The bay guides a drone's battery pack and carries the flight board. Datum: middle of the pack's lower front edge; y runs to the tail, z up; mm.

- Pack: 36 wide, 97 long, 19.5 high, resting on the shell's rails. Its walls lean in 0.75° above and below mid-height, and its top edges are rounded 2.5.
- Shell bosses for 2 mm screws: x ±23, y 6 and 68, top z 12.2.
- Flight board's grommets: x ±13.5, y 0 and 56, seated at z 24.7.
- Plug: face y -0.3, ears under z 12.2 at x ±13.5, y -4.3. Its blades allow 0.25 play sideways, 0.5 upward.
- Turning catch: bore 5.2, thickness 3.5, axis z 25.7, seat y 97.3. Its back groove, 1.8 deep outside radius 3.7, spans 65° each side of up when shut; it opens 90° anticlockwise seen from behind. A 3 mm ball on a 7.6 mm spring clicks it at x -6, z 22.9.
- 2 mm tapping screws hold board, plug and catch; the catch's is 8 long, with an 8 mm washer head.

Loads: 50 N pushing the pack forward; 50 N pulling the catch rearward at z 16.2. 100,000 yearly.

Guide, stop, board carrier and pivot can be one ABS moulding: an upturned channel with 1.2 mm walls over the pack's upper part. One slide at the tail forms the pivot, the stop lug and the bores.

The channel leaves about 0.4 mm a side. Near the plug, ramped pads cut the play to just under 0.2 mm sideways and 0.3 mm above, less than the blades allow, so the blades never carry the pack. Two ribs at the front stop it. They offer about 10 mm², so 50 N gives 5 MPa.

The catch's pull acts 4.4 mm below the roof's middle: 220 N mm. On an 11 mm strip of plain 1.2 mm roof that is about 83 MPa, twice what ABS bears. Two ribs, 6 mm high at the pivot, bring it to about 9 MPa and lead it to cross ribs and side walls.

The 40° lug in the 130° groove leaves the quarter turn.

The part in build123d (millimetres):

```python
"""Battery bay. An upturned channel over the battery, which also carries the flight board, the plug and the lock. The brief's datum lies at (0, -39, 26.8) here."""

import math
from build123d import *

LEAN = 0.05  # draft of the lock's bosses and their pocket
DRAFT = math.tan(math.radians(0.75))  # bosses and ribs
PILOT = 1.6
CLEAR = 2.3
BOSS_D = 4.2
RIB = 0.9
PACK_W = 36
PACK_H = 19.5
PACK_L = 97
PACK_Z, PACK_FRONT = 26.8, -39
PACK_REAR = PACK_FRONT + PACK_L
PACK_PLAY, PACK_HEADROOM = 0.3, 0.5
GUIDE_PLAY, GUIDE_L, GUIDE_RAMP, ROOF_GUIDES = (0.05, 0.3), 9, 7, 13  # pads centre the pack before its blades meet: their gap at the roof to its full width, and above it
PLUG_L = 8
PLUG_EARS = 13.5
PLUG_GAP = 0.3
BAY_WALL, BAY_NOSE, BAY_END, BAY_SIDE_END, BAY_ROOF_END = 1.2, -49, 47, 50.5, 55.5
BAY_IN, BAY_UNDER = PACK_W / 2 + PACK_PLAY, PACK_Z + PACK_H + PACK_HEADROOM
BAY_TOP = BAY_UNDER + BAY_WALL
BAY_SCREWS = [(23, -33), (23, 29)]
BAY_EAR_Z = 39
BAY_EAR_T = 1.5
PLUG_FACE = PACK_FRONT - PLUG_GAP
PLUG_Y = PLUG_FACE - PLUG_L / 2
LOCK_Z, LOCK_Y, LOCK_BOSS, LOCK_BOSS_L, LOCK_PLATE = 52.5, PACK_REAR + 0.3, 6, 7, 1.6
JOURNAL_D = 5
LOCK_T = 3.5
LOCK_R = 5.5
LOCK_PLAY = 0.1
STOP_AT, STOP_ANGLE, STOP_R, STOP_H = 135, 40, 3.7, 1.8  # a lug of the bay ends the quarter turn both ways
LOCK_RIBS, LOCK_RIB_FROM, LOCK_RIB_H, CROSS_RIBS, CROSS_RIB_H = (-2.2, 2.2), 23, 6, (29, 49), 3
DETENT_R, DETENT_AT, BALL_D, BALL_SINK, DETENT_BOSS = 6.6, -25, 3, 0.8, 5.4  # a ball drops into a dimple of the lock at both ends of its turn
SPRING_L = 7.6
DETENT = Vector(DETENT_R, 0).rotate(Axis.Z, DETENT_AT)
BALL_UP = LOCK_PLAY + BALL_SINK - BALL_D / 2  # its centre, from the face of the lock's plate
SPRING_SEAT = BALL_UP - BALL_D / 2 - SPRING_L
MAIN_Y = -11
MAIN_Z = 53
MAIN_HOLES = [(x, y) for x in (-13.5, 13.5) for y in (-28, 28)]
DAMPER_T = 1.5


def both_sides(*shapes):
    return [*shapes, *(s.mirror(Plane.YZ) for s in shapes)]


def tapered_block(at, length, width, radius, z_tip, z_root, slope=LEAN):
    """A block with round corners, length along x, that has these sizes at its tip and grows toward its root."""
    block = rib((-length / 2, 0), (length / 2, 0), z_tip, z_root, width, slope)
    return block.fillet(radius, [e for e in block.edges() if abs((e % 0.5).Z) > 0.5]).moved(at)


def pin(at, d, z0, z1):
    """A plain round, for holes."""
    return Solid.make_cylinder(d / 2, abs(z1 - z0), Plane((*tuple(at)[:2], min(z0, z1))))


def boss(at, d, z_tip, z_root, slope=DRAFT):
    """A drafted round, d across at its tip."""
    long = abs(z_root - z_tip)
    return Solid.make_cone(d / 2, d / 2 + long * slope, long, Plane((*tuple(at)[:2], z_tip), (1, 0, 0), (0, 0, z_root - z_tip)))


def pilot(at, z_mouth, z_end, d=PILOT):
    """The cored hole of a 2 mm tapping screw."""
    return boss(at, d + 0.05 - 0.02 * abs(z_end - z_mouth), z_end, z_mouth, 0.01)


def rib(a, b, z_tip, z_root, thick=RIB, slope=DRAFT):
    """A drafted plate from a to b in plan."""
    a, b = Vector(*tuple(a)[:2]), Vector(*tuple(b)[:2])
    high, long, way = abs(z_root - z_tip), (b - a).length, (b - a).normalized()
    up, grow = Vector(0, 0, z_root - z_tip).normalized(), abs(z_root - z_tip) * slope
    across = way.cross(up)
    return Solid.make_wedge(long, high, thick, -grow, -grow, long + grow, thick + grow, Plane(a - across * thick / 2 + Vector(0, 0, z_tip), way, across))


def along_y(d0, d1, y0, y1, z, x=0):
    plane = Plane((x, y0, z), (1, 0, 0), (0, y1 - y0, 0))
    return Solid.make_cylinder(d0 / 2, abs(y1 - y0), plane) if d0 == d1 else Solid.make_cone(d0 / 2, d1 / 2, abs(y1 - y0), plane)


def prism(corners, way):
    return Solid.extrude(Face(Wire.make_polygon(corners)), way)


def arch(wide, z_foot, at=Vector()):
    """The outline, across y, of a boss that carries the battery lock or its detent; at is its place as the lock sees it."""
    x, z, r = -at.X, LOCK_Z + at.Y, wide / 2
    flare, top = LEAN * (z - z_foot), Edge.make_three_point_arc((x + r, z), (x, z + r), (x - r, z))
    return Face(Wire([top, *Wire.make_polygon([(x - r, z), (x - r - flare, z_foot), (x + r + flare, z_foot), (x + r, z)], False).edges()]))


def bay_room():
    """Under the bay's roof, open toward the tail."""
    return tapered_block(Pos(0, BAY_NOSE + BAY_WALL + PACK_L), 2 * BAY_IN, 2 * PACK_L, 0.8, BAY_UNDER, BAY_EAR_Z - 1, DRAFT)


def lock_pocket(grow=0):
    """It cores the lock's boss from below."""
    return tapered_block(Pos(0, LOCK_Y - LOCK_BOSS_L / 2 - 0.2), LOCK_BOSS - 2.6 + 2 * grow, LOCK_BOSS_L - 3 + 2 * grow, 0.6, LOCK_Z - 2 + grow, BAY_UNDER - 0.5)


def lock_bores():
    """For the lock's screw, and for the ball and its spring."""
    return [along_y(PILOT - 0.1, PILOT + 0.1, LOCK_Y - LOCK_BOSS_L + 1.3, LOCK_Y + 5, LOCK_Z),
            along_y(BALL_D + 0.05, BALL_D + 0.2, LOCK_Y + SPRING_SEAT, LOCK_Y + 1, LOCK_Z + DETENT.Y, -DETENT.X)]


def sector(r0, r1, start, angle, high):
    """Part of a ring about z."""
    return Solid.revolve(Face(Wire.make_polygon([(r0, 0, 0), (r1, 0, 0), (r1, 0, high), (r0, 0, high)])), angle, Axis.Z).rotate(Axis.Z, start)


def pack_guides():
    """Ramped pads on the bay's walls and roof."""
    side, top, start, end = PACK_W / 2 + GUIDE_PLAY[0], PACK_Z + PACK_H + GUIDE_PLAY[1], PACK_FRONT + 2, PACK_FRONT + GUIDE_L
    wall, lean = BAY_IN + 0.3, DRAFT * (BAY_UNDER - BAY_EAR_Z)
    pad = prism([(x + lean, y, BAY_EAR_Z) for x, y in ((side, start), (side, end), (wall, end + GUIDE_RAMP), (wall, start))], (-lean, 0, BAY_UNDER - BAY_EAR_Z + 0.3))
    rail = prism([(ROOF_GUIDES, y, z) for y, z in ((start, top), (end, top), (end + GUIDE_RAMP, BAY_UNDER + 0.2), (start, BAY_UNDER + 0.2))], (1.5, 0, 0))
    return both_sides(pad, rail)


def lock_ribs():
    """Two ribs lead the lock's moment to two cross ribs, and these to the bay's walls and screws."""
    end = LOCK_Y - LOCK_BOSS_L + 1.5
    slope = prism([(-LOCK_R, y, z) for y, z in ((LOCK_RIB_FROM, BAY_UNDER), (LOCK_RIB_FROM, BAY_TOP + 2), (CROSS_RIBS[1] - 4, BAY_TOP + LOCK_RIB_H), (end + 1, BAY_TOP + LOCK_RIB_H), (end + 1, BAY_UNDER))], (2 * LOCK_R, 0, 0))
    return [rib((x, LOCK_RIB_FROM + 0.2), (x, end), BAY_TOP + LOCK_RIB_H + 1, BAY_TOP - 0.5, BAY_WALL) & slope for x in LOCK_RIBS] + \
        [rib((-BAY_IN + 0.6, y), (BAY_IN - 0.6, y), BAY_TOP + CROSS_RIB_H, BAY_TOP - 0.5, BAY_WALL) for y in CROSS_RIBS]


BACKWARD = Rot(-90, 0, 0)
LOCK = Pos(0, LOCK_Y, LOCK_Z) * BACKWARD * Rot(0, 0, 180)

ears = [(side * x, y) for x, y in BAY_SCREWS for side in (1, -1)]
posts, plug_posts = [(x, MAIN_Y + y) for x, y in MAIN_HOLES], [(x, PLUG_Y) for x in (-PLUG_EARS, PLUG_EARS)]
with BuildPart() as bay:
    add(tapered_block(Pos(0, (BAY_NOSE + BAY_SIDE_END) / 2), 2 * (BAY_IN + BAY_WALL), BAY_SIDE_END - BAY_NOSE, 2, BAY_TOP, BAY_EAR_Z, DRAFT))
    add(rib((0, BAY_END - 1), (0, BAY_ROOF_END), BAY_TOP, BAY_UNDER, PACK_W))
    add([tapered_block(Pos(x - math.copysign(1.4, x), y), 7.4, 5.6, 2.2, BAY_EAR_Z + BAY_EAR_T, BAY_EAR_Z, DRAFT) for x, y in ears])
    add(bay_room(), mode=Mode.SUBTRACT)
    add([boss(p, BOSS_D + 0.6, MAIN_Z - DAMPER_T, BAY_TOP - 0.5) for p in posts] + [boss(p, BOSS_D, BAY_EAR_Z, BAY_UNDER + 0.5) for p in plug_posts])
    add([rib((x, BAY_NOSE + BAY_WALL / 2), (x, PACK_FRONT), BAY_EAR_Z + 0.3, BAY_UNDER + 0.5, 1) for x, _ in plug_posts])  # they brace the plug and stop the pack
    add([*pack_guides(), *lock_ribs()])
    for wide, at, long in ((LOCK_BOSS, Vector(), LOCK_BOSS_L), (DETENT_BOSS, DETENT, 1.6 - SPRING_SEAT), (2 * LOCK_R, Vector(), LOCK_PLATE + 0.4)):
        with BuildPart():
            with BuildSketch(Plane.XZ.offset(-LOCK_Y)):
                add(arch(wide, BAY_UNDER, at))
            extrude(amount=long + 1)
            split(bisect_by=Plane((0, LOCK_Y - long, BAY_UNDER), z_dir=(0, 1, -LEAN)))
    add(along_y(JOURNAL_D, JOURNAL_D - 0.06, LOCK_Y, LOCK_Y + LOCK_T + 2 * LOCK_PLAY, LOCK_Z))
    add(sector(STOP_R + 0.2, LOCK_R - 0.1, STOP_AT - STOP_ANGLE / 2, STOP_ANGLE, STOP_H + 0.5).moved(LOCK * Pos(0, 0, -0.5)))
    holes = [pilot(p, MAIN_Z - DAMPER_T, BAY_UNDER) for p in posts] + [pilot(p, BAY_EAR_Z, BAY_UNDER - 0.5) for p in plug_posts]
    add([*holes, *(pin(p, CLEAR, BAY_EAR_Z, BAY_TOP) for p in ears), *lock_bores(), lock_pocket()], mode=Mode.SUBTRACT)

result = bay.part
```
